- Top of a removable rear cover on a robot's cabinet. It closes the deck behind a lift column, and the cover must come off straight to the rear.
- Datum: column axis, x to the rear.
- The column's rear face is at x = 90 and slides up and down.
- The fixed deck is 2 mm thick and ends at x = 103.5. From there a 186 mm wide opening runs forward round the column.
- The rear cover is 2 mm steel sheet, folded on three sides: inner faces at y = ±188 and x = 186, inner bend radius 2. The lid is joined to it for good, level with the deck.
- Two posts with M5 threads stand under the lid at x = 115, y = ±110, and hold it down.
- Hands and tools may rest on it. Painted, indoors.
- Needed: 200 a year.

If the fixed deck enclosed the column, the lid would be a plain strip, but the deck would keep a web only 10.5 mm wide behind the column. The deck is open there, so the lid has to fill the opening.

It gets a tongue, 184 mm wide, that reaches forward to x = 93. That leaves 3 mm to the column and 1 mm to the deck on either side. The rest of the lid starts at x = 104.5, also 1 mm from the deck, so the cover draws off to the rear without catching.

It is flat 2 mm DC01, laser cut: the same thickness as the deck, so the tops are level, and the same steel as the cover, to which it is welded. The two rear corners are rounded to 2.5 mm to clear the cover's bends.

The M5 screws pass through 6.6 mm holes. That 0.8 mm each way takes up what welding and folding leave between cover and posts.

The laser leaves sharp edges, and hands would meet them at the gaps and when the cover is off. They are brushed to a break of 0.3 mm, top and bottom, before the lid is welded in.

CAD program (build123d, mm):

```python
"""Rear lid. x runs to the rear, with the column's axis at x = 832; the underside lies on z = 0."""

from build123d import *

CLEAR = {2.5: 2.9, 3: 3.4, 4: 4.5, 5: 5.5, 6: 6.6, 8: 9, 10: 11, 12: 13.5}
COLUMN_X = 832
SHEET = 2
SHEET_R = 2
CAB_W = 380
CAB_SEAM = 936
CAB_REAR = 1020
SEAM_GAP = 1
COLUMN_GAP = 3
LID_POSTS = [(947, y) for y in (-110, 110)]  # they hold the rear cover's top to the lift's frame
COLUMN = 180
EDGE_BREAK = 0.3  # brushed onto the cut edges, which hands meet

x = CAB_SEAM + SEAM_GAP / 2
with BuildPart() as lid:
    with BuildSketch() as outline:
        with Locations((x, 0)):
            Rectangle(CAB_REAR - SHEET - x, CAB_W - 2 * SHEET, align=(Align.MIN, Align.CENTER))
        fillet(outline.vertices().group_by(Axis.X)[-1], SHEET_R + 0.5)
        with Locations((COLUMN_X + COLUMN / 2 + COLUMN_GAP, 0)):
            Rectangle(30, COLUMN + 2 * COLUMN_GAP - 2 * SEAM_GAP, align=(Align.MIN, Align.CENTER))
        with Locations(*LID_POSTS):
            Circle(CLEAR[6] / 2, mode=Mode.SUBTRACT)
    extrude(amount=SHEET)
    chamfer(lid.faces().filter_by(Axis.Z).edges(), EDGE_BREAK)

result = lid.part
```
